- Stops a stroking file holder from turning, and supports it sideways, among aluminium filings.
- Datum: the motor casing's front face, z forward, and the axis.
- Casing: 42.95 in diameter; a centring spigot 23.95 across and 1.5 high; M3 threads on 34, on the diagonals. The nose must pass through a 43 bore with the casing.
- Holder: a hardened hexagon, 16.88 across flats, its corners turned off to 19.23, flats at the sides, 29.5 long. Its rear end runs between z = 12.3 and 22.3, 5,000 times a minute. Spanner flats on the holder can come back to z = 50 and must stay reachable.
- Side load: 30 N at z = 100 with the holder forward. Its other bearing ends at z = -5.6.
- Some oily exhaust blows forward along the holder.
- A 4 mm wire guard plugs into the front.
- Needed: 300 a year.

Steel slides on steel here, so the nose is milled from 16MnCr5, its hexagon broached, then case-hardened and nickel-plated. The guide is 17 across flats, 0.12 over the holder. It is 38.2 long, which keeps 15.9 of hexagon engaged at the forward end of the stroke and stays behind the spanner flats. The load at its front edge is then 30 × 105.6 / 43.8 = 72 N.

Filings must not pack in the guide. It is open below, has relief grooves at the top and sides, and a window 24 long in each side. The exhaust blows through these.

The flange is 36 across with crowned sides and R8 corners, about 41 over the corners, so it passes the 43 bore. That leaves only 0.6 of wall outside the 6 mm counterbores of the M3 screws. The flange's chamfer is therefore only 0.2, which leaves 0.4 of this wall at the front face; a 0.5 chamfer would thin it to 0.1, a hardened edge that would chip. Flutes beside the top rib let the upper screws in. A 24 recess centres the nose, and a 4 mm socket takes the guard.

The model, in CadQuery:

```python
"""Guide nose. Case-hardened, like the hexagon that runs in it, and bright nickel-plated outside."""

import math
import cadquery as cq

EDGE = 0.3
FLANGE_CHAMFER = 0.2  # leaves 0.4 of wall outside the screws' counterbores
CLEAR = {2.5: 2.9, 3: 3.4, 4: 4.5, 5: 5.5}
DRILL_POINT = 0.3  # height of a 118 degree point, in diameters
CASING_X, CASING_L = -13.4, 126.5
NOSE_X = CASING_X + CASING_L
NOSE_PILOT_D = 24
NOSE_PILOT_L = 1.5
FLANGE_AF, FLANGE_T, FLANGE_CROWN_R, FLANGE_CORNER_R = 36, 8.1, 45, 8
NOSE_L, NOSE_W, NOSE_TOP, NOSE_BELOW, NOSE_SHOULDER, RIB_W, FLUTE_R, NOSE_BLEND_R = 38.2, 26, 15.9, 8, 7, 9.2, 4, 1
LUG_L, LUG_REACH = 14, 9
GUARD_D, GUARD_DEEP, GUARD_AT, GUARD_CROSS_D, GUARD_CROSS_AT = 4, 9, (-5, 12), 3, 6.5
WINDOW_L, WINDOW_W, WINDOW_X = 24, 7.4, 133.8
HEX_AF = 17
RELIEF_R = 11
OPENING_W = 8.5
GUIDE_CORNER_R = 0.6
NOSE_M = 3
NOSE_PCD = 34
NOSE_BORE_D = 6
NOSE_BORE_DEEP = 4.6


def drilled(d, depth):
    """The room of a blind hole that runs down from the origin and ends in the drill's point."""
    return (
        cq.Workplane("XZ")
        .polyline([(0, 0), (d / 2, 0), (d / 2, -depth), (0, -depth - DRILL_POINT * d)])
        .close()
        .revolve(360, (0, 0, 0), (0, 1, 0))
    )


def across_corners(af):
    return af / math.cos(math.radians(30))


def flange():
    """A square plate whose four sides are crowned."""
    side = FLANGE_AF / 2
    centre = side - FLANGE_CROWN_R
    corner = (centre + math.sqrt(2 * FLANGE_CROWN_R**2 - centre**2)) / 2
    return (
        cq.Workplane("XY")
        .moveTo(corner, -corner)
        .threePointArc((side, 0), (corner, corner))
        .threePointArc((0, side), (-corner, corner))
        .threePointArc((-side, 0), (-corner, -corner))
        .threePointArc((0, -side), (corner, -corner))
        .close()
        .extrude(FLANGE_T)
        .edges("|Z")
        .fillet(FLANGE_CORNER_R)
        .faces(">Z")
        .edges()
        .chamfer(FLANGE_CHAMFER)
    )


def guide():
    """The guide's section: a top rib, with a flute on each side for the screws."""
    side = NOSE_W / 2
    return (
        cq.Workplane("XY")
        .moveTo(-side, -NOSE_BELOW)
        .lineTo(side, -NOSE_BELOW)
        .lineTo(side, NOSE_SHOULDER)
        .lineTo(RIB_W / 2 + FLUTE_R, NOSE_SHOULDER)
        .tangentArcPoint((RIB_W / 2, NOSE_SHOULDER + FLUTE_R), relative=False)
        .lineTo(RIB_W / 2, NOSE_TOP)
        .lineTo(-LUG_REACH, NOSE_TOP)
        .lineTo(-LUG_REACH, NOSE_SHOULDER + FLUTE_R)
        .tangentArcPoint((-LUG_REACH - FLUTE_R, NOSE_SHOULDER), relative=False)
        .close()
        .extrude(NOSE_L)
        .edges("|Z")
        .filter(lambda e: abs(e.Center().x) > side - EDGE or e.Center().y > NOSE_TOP - EDGE)
        .fillet(NOSE_BLEND_R)
    )


def guide_way():
    """The hexagon that keeps the rod from turning, with three chip reliefs and the opening below."""
    flat, corner = HEX_AF / 2, across_corners(HEX_AF) / 2
    slope = math.tan(math.radians(30))
    ridge = (RELIEF_R - corner) / (1 - slope)
    half = [(OPENING_W / 2, -corner - EDGE), (OPENING_W / 2, -corner + OPENING_W / 2 * slope), (flat, -corner / 2), (flat, flat - RELIEF_R),
            (RELIEF_R, 0), (flat, RELIEF_R - flat), (flat, corner / 2), (ridge, RELIEF_R - ridge)]
    return (
        cq.Workplane("XY")
        .polyline([*half, (0, RELIEF_R), *[(-x, y) for x, y in reversed(half)]])
        .close()
        .extrude(NOSE_L)
        .edges("|Z")
        .filter(lambda e: math.hypot(e.Center().x, e.Center().y) > corner - EDGE and e.Center().y > -flat)
        .fillet(GUIDE_CORNER_R)
    )


NOSE_PILOT_DEEP = NOSE_PILOT_L + EDGE

nose = flange().union(guide())
flange_top = nose.faces("|Z").faces("<Z[1]").val()
nose = nose.newObject(flange_top.innerWires()[0].Edges()).fillet(NOSE_BLEND_R)

# behind the guard's lug the near flute is as deep as the far one
flute = (
    cq.Workplane("XY")
    .box(NOSE_W, NOSE_W, NOSE_L - FLANGE_T - LUG_L, centered=False)
    .edges()
    .fillet(FLUTE_R)
    .translate((-RIB_W / 2 - NOSE_W, NOSE_SHOULDER, FLANGE_T))
)
nose = nose.cut(flute)

nose = nose.cut(guide_way())
nose = nose.cut(cq.Workplane("XY").circle(NOSE_PILOT_D / 2).extrude(NOSE_PILOT_DEEP))

window = (
    cq.Workplane("YZ")
    .center(0, WINDOW_X - NOSE_X)
    .slot2D(WINDOW_L, WINDOW_W, 90)
    .extrude(FLANGE_AF / 2, both=True)
)
nose = nose.cut(window)

screw_holes = (
    cq.Workplane("XY")
    .polarArray(NOSE_PCD / 2, 45, 360, 4)
    .circle(CLEAR[NOSE_M] / 2)
    .extrude(FLANGE_T)
)
# the counterbores also clear the blend above the flange
counterbores = (
    cq.Workplane("XY", origin=(0, 0, FLANGE_T - NOSE_BORE_DEEP))
    .polarArray(NOSE_PCD / 2, 45, 360, 4)
    .circle(NOSE_BORE_D / 2)
    .extrude(NOSE_BORE_DEEP + FLANGE_T)
)
nose = nose.cut(screw_holes).cut(counterbores)

# socket and cross hole for a wire guard
socket = drilled(GUARD_D, GUARD_DEEP).translate((*GUARD_AT, NOSE_L))
cross_hole = (
    drilled(GUARD_CROSS_D, LUG_REACH + GUARD_AT[0])
    .rotate((0, 0, 0), (0, 1, 0), -90)
    .translate((-LUG_REACH, GUARD_AT[1], NOSE_L - GUARD_CROSS_AT))
)
nose = nose.cut(socket).cut(cross_hole)

result = nose
```
